This carrier slides a server's battery module into a grounded 66.4 x 18.1 mm bay and takes 40 N from a plug at y 115; 20,000 a year, under 100 g each. With x from the centre, y from the front panel's face and z from 1 mm under the bay's floor, it carries M3 posts at (-24 and 18, 34 and 88), (±26, 107.5), (19.3, 16) and (-24, 100), and a 1.2 mm hooked lever, topped at z 3.1, that turns 35° on a 4 mm pin at (-25, 8.5) and locks at x 14.4, z 7.5. The 2 mm panel has pegs at x -27, -2.5, 22 (z 13.2), six vents at 4.9 mm pitch from x -18.2 (z 7.1) and a light pipe at x 28.4 (z 12.1); the sides take grounding clips (left y 24, 84; right y 18, 84), shroud pegs (right y 59.5, 66.5) and 6 mm board ears (y 101.5), and a 3 mm gasket lies on top.

The carrier has to conduct and stay light, so it is galvanised steel, 1 mm thick. That makes about 90 g; 1.5 mm would make 135 g. At 20,000 a year it comes off a progressive die, with 0.8 mm inside bends.

The floor lies on the bay's floor, but in front it steps up 2.1 mm, which leaves 0.9 mm under the lever. Slits 1.5 mm wide free the raised part from the floor beside it, and the side walls are cut away below z 5 in front, which lets the hook out on its side. A 5 mm collar drawn 1.1 mm down from the raised floor ends the lever's swing.

The front wall folds back at the top into a flange for the gasket. The vent slots run down through the lower bend, so they leave no edge close above it to distort. The 4.2 mm hole for the lever's lock does come close, 0.5 mm above the bend, so it is pierced after bending. Notches 7 mm long take the board's 6 mm ears and catch them if the rear posts lean. The floor runs on to y 115, under the connector.

CAD program (CadQuery, mm):

```python
"""Sled."""

from math import cos, radians, sin, tan
import cadquery as cq

CORNER_R = 0.5
BEZEL_H = 14.9
BEZEL_T = 2
BEZEL_Z = 3.4
BEZEL_TOP = BEZEL_Z + BEZEL_H
EAR_Y = 4.5
VENTS = 6
VENT_PITCH = 4.9
VENT_X0 = -18.2
VENT_Z = 7.1
VENT_XS = [VENT_X0 + i * VENT_PITCH for i in range(VENTS)]
SCREW_X, SCREW_Z = 14.4, 7.5
WINDOW_X = 28.4
WINDOW_Z = 12.1
PEG_D = 2
PEG_PLAY = 0.2
BEZEL_PEGS = [(x, 13.2) for x in (-27, -2.5, 22)]
SHEET, SLED_R = 1, 0.8
SLED_W, SLED_L, FLOOR_Z, WALL_TOP = 65, 110, 1, 18.6
FLOOR_TOP, WALL_X = FLOOR_Z + SHEET, SLED_W / 2 - SHEET
FRONT_W, FRONT_Y, FLANGE_Y = 61, BEZEL_T + SHEET, 7
TAIL_W, TAIL_Y, TAIL_R = 60, 115, 2  # the floor runs on round the tall standoffs and guards the connector
TONGUE_Z, JOGGLE_Y = 3.1, 23  # the floor steps up over the lever
TONGUE_TOP = TONGUE_Z + SHEET
NECK_W, NECK_Y, SLIT_W, SLIT_Y = 55, 20, 1.5, 28
WALL_Y, HOOK_NOTCH_Y, HOOK_NOTCH_Z = EAR_Y + 0.3, 22, 5
KEY_Y, KEY_L, KEY_Z = 101.5, 7, 14.6  # notches for the adapter board's ears
VENT_SLOT_W, VENT_SLOT_Y = 3.7, 5  # vents run on through the front bend
PIPE_NOTCH_W = 3.2
MITRE = SHEET / 2 * tan(radians(22.5))  # shift of the joggle's corners from the sheet's middle line
JOGGLE_END = JOGGLE_Y + TONGUE_Z - FLOOR_Z
# corners of the front section (y, z), on the outside and the inside of its bends
OUTER_BENDS = [
    (JOGGLE_END - MITRE, FLOOR_Z), (JOGGLE_Y + MITRE, TONGUE_TOP), (BEZEL_T, TONGUE_Z), (BEZEL_T, BEZEL_TOP)]
INNER_BENDS = [
    (JOGGLE_END + MITRE, FLOOR_TOP), (JOGGLE_Y - MITRE, TONGUE_Z), (FRONT_Y, TONGUE_TOP),
    (FRONT_Y, BEZEL_TOP - SHEET)]
FRONT_OUTLINE = [
    (SLIT_Y, FLOOR_Z), OUTER_BENDS[0], INNER_BENDS[1], OUTER_BENDS[2], OUTER_BENDS[3], (FLANGE_Y, BEZEL_TOP),
    (FLANGE_Y, BEZEL_TOP - SHEET), INNER_BENDS[3], INNER_BENDS[2], OUTER_BENDS[1], INNER_BENDS[0],
    (SLIT_Y, FLOOR_TOP)]
WALL_OUTLINE = [
    (SLED_L, WALL_TOP), (KEY_Y + KEY_L / 2, WALL_TOP), (KEY_Y + KEY_L / 2, KEY_Z), (KEY_Y - KEY_L / 2, KEY_Z),
    (KEY_Y - KEY_L / 2, WALL_TOP), (7, WALL_TOP), (7, 16), (WALL_Y, 16), (WALL_Y, HOOK_NOTCH_Z),
    (HOOK_NOTCH_Y, HOOK_NOTCH_Z)]
FINGERS = [(-1, 24, 11.5), (-1, 84, 13.5), (1, 18, 13.5), (1, 84, 13.5)]  # side, y, z
FINGER_SLOT_W = 1.2
FINGER_SLOT_H = 5
FINGER_WEB = 9.7
FINGER_SLOTS = [(side, y + end * (FINGER_WEB + FINGER_SLOT_W) / 2, z) for side, y, z in FINGERS for end in (-1, 1)]
LEVER_SWING = 35
PIVOT = (-25, 8.5)
HEEL_X = -20
STOP_D, STOP_H, STOP_ARM = 5, 1.1, 10.5  # collar drawn down from the floor, which ends the swing
STOP_DX, SWING = HEEL_X + STOP_D / 2 - PIVOT[0], radians(LEVER_SWING)
STOP = (PIVOT[0] + STOP_DX * cos(SWING) + STOP_ARM * sin(SWING),
        PIVOT[1] - STOP_DX * sin(SWING) + STOP_ARM * cos(SWING))
SINK = 0.6  # depth of the countersinks that staked ends fill
RIVET_D = 4
PIVOT_PLAY = 0.15
STANDOFF_D = 4.2
CHARGER_SCREWS = [(x, y) for y in (34, 88) for x in (-24, 18)]
ADAPTER_SCREWS = [(x, 107.5) for x in (-26, 26)]
TRAY_Y1 = 96
STEP_X = 15.3
LUG_REACH = 4
POST_D = 5.4
FRONT_LUG, REAR_LUG = (STEP_X + LUG_REACH, 16), (-24, TRAY_Y1 + LUG_REACH)
BLOCK_Y = 63
SHROUD_PEGS = [(BLOCK_Y + dy, 14.7) for dy in (-3.5, 3.5)]


def symmetric(half):
    """An outline from its right half."""
    return half + [(-x, y) for x, y in half[::-1]]


def round_edges(body, centres, radius):
    """Fillet the edges that have their middles at the given points."""
    edges = [body.edges(cq.selectors.NearestToPointSelector(c)).val() for c in centres]
    return body.newObject(edges).fillet(radius)


# tongue
tongue = cq.Workplane("YZ", origin=(-FRONT_W / 2, 0, 0)).polyline(FRONT_OUTLINE).close().extrude(FRONT_W)
tongue = round_edges(tongue, [(0, y, z) for y, z in OUTER_BENDS], SLED_R + SHEET)
tongue = round_edges(tongue, [(0, y, z) for y, z in INNER_BENDS], SLED_R)
plan = symmetric([(NECK_W / 2, SLED_L), (NECK_W / 2, NECK_Y), (FRONT_W / 2, NECK_Y), (FRONT_W / 2, 0)])
tongue = tongue.intersect(
    cq.Workplane("XY").polyline(plan).close().extrude(WALL_TOP).edges("|Z").fillet(CORNER_R))

vent_top = VENT_Z + VENT_SLOT_W / 2 * tan(radians(30))
vent = (
    cq.Workplane("XZ")
    .polyline([(-VENT_SLOT_W / 2, 0), (VENT_SLOT_W / 2, 0), (VENT_SLOT_W / 2, vent_top),
               (0, 2 * vent_top - VENT_Z), (-VENT_SLOT_W / 2, vent_top)])
    .close()
    .extrude(-VENT_SLOT_Y)
)
for x in VENT_XS:
    tongue = tongue.cut(vent.translate((x, 0, 0)))

front = cq.Workplane("XZ")
tongue = tongue.copyWorkplane(front).pushPoints(BEZEL_PEGS).hole(PEG_D + PEG_PLAY, FRONT_Y)
tongue = tongue.copyWorkplane(front).pushPoints([(SCREW_X, SCREW_Z)]).hole(STANDOFF_D, FRONT_Y)
tongue = tongue.cut(
    cq.Workplane("XZ")
    .center(WINDOW_X + PIPE_NOTCH_W, WINDOW_Z)
    .slot2D(3 * PIPE_NOTCH_W, PIPE_NOTCH_W)
    .extrude(-FRONT_Y)
)

tongue = tongue.union(
    cq.Workplane("XY", origin=(*STOP, TONGUE_Z - STOP_H)).circle(STOP_D / 2).extrude(STOP_H))
tongue_floor = cq.Workplane("XY", origin=(0, 0, TONGUE_TOP))
tongue = tongue.copyWorkplane(tongue_floor).pushPoints([PIVOT]).hole(RIVET_D + PIVOT_PLAY, SHEET)
tongue = tongue.copyWorkplane(tongue_floor).pushPoints([FRONT_LUG]).hole(POST_D, SHEET)
tongue = tongue.copyWorkplane(tongue_floor).pushPoints([STOP]).hole(STOP_D - SHEET, SHEET + STOP_H)

# sled
sled = (
    cq.Workplane("XY", origin=(0, 0, FLOOR_Z))
    .box(SLED_W, SLED_L, WALL_TOP - FLOOR_Z, centered=(True, False, False))
    .edges("|Y and <Z")
    .fillet(SLED_R + SHEET)
)
sled = sled.cut(
    cq.Workplane("XY", origin=(0, 0, FLOOR_TOP))
    .box(2 * WALL_X, SLED_L, WALL_TOP - FLOOR_TOP, centered=(True, False, False))
    .edges("|Y and <Z")
    .fillet(SLED_R)
)
sled = sled.intersect(
    cq.Workplane("YZ", origin=(-SLED_W, 0, 0))
    .polyline([*WALL_OUTLINE, (HOOK_NOTCH_Y, 0), (SLED_L, 0)])
    .close()
    .extrude(2 * SLED_W)
    .edges("|X")
    .fillet(CORNER_R)
)

slit_x = NECK_W / 2 + SLIT_W
half = [(slit_x, SLIT_Y), (slit_x, HOOK_NOTCH_Y), (WALL_X, HOOK_NOTCH_Y), (WALL_X, NECK_Y)]
opening = cq.Workplane("XY").polyline(symmetric(half)).close().extrude(TONGUE_Z)
opening = round_edges(opening, [(side * slit_x, HOOK_NOTCH_Y, TONGUE_Z / 2) for side in (-1, 1)], CORNER_R)
sled = sled.cut(opening).union(tongue)

half = [(TAIL_W / 2, TAIL_Y), (TAIL_W / 2, SLED_L), (WALL_X - SLED_R, SLED_L), (WALL_X - SLED_R, KEY_Y)]
tail = cq.Workplane("XY", origin=(0, 0, FLOOR_Z)).polyline(symmetric(half)).close().extrude(SHEET)
tail = round_edges(tail, [(side * TAIL_W / 2, TAIL_Y, FLOOR_Z + SHEET / 2) for side in (-1, 1)], TAIL_R)
tail = round_edges(tail, [(side * TAIL_W / 2, SLED_L, FLOOR_Z + SHEET / 2) for side in (-1, 1)], CORNER_R)
sled = sled.union(tail)

floor = cq.Workplane("XY", origin=(0, 0, FLOOR_TOP))
slit_ends = [(side * (NECK_W + SLIT_W) / 2, SLIT_Y) for side in (-1, 1)]
sled = sled.copyWorkplane(floor).pushPoints(slit_ends).hole(SLIT_W, SHEET)
sled = sled.copyWorkplane(floor).pushPoints(CHARGER_SCREWS + ADAPTER_SCREWS).hole(STANDOFF_D, SHEET)
sled = sled.copyWorkplane(floor).pushPoints([REAR_LUG]).hole(POST_D, SHEET)

finger_slot = cq.Workplane("XY").box(2 * SHEET, FINGER_SLOT_W, FINGER_SLOT_H)
for side, y, z in FINGER_SLOTS:
    sled = sled.cut(finger_slot.translate((side * WALL_X, y, z)))

sled = (
    sled.copyWorkplane(cq.Workplane("YZ", origin=(SLED_W / 2, 0, 0)))
    .pushPoints(SHROUD_PEGS)
    .cskHole(PEG_D + PEG_PLAY, PEG_D + PEG_PLAY + 2 * SINK, 90, SHEET)
)

result = sled
```
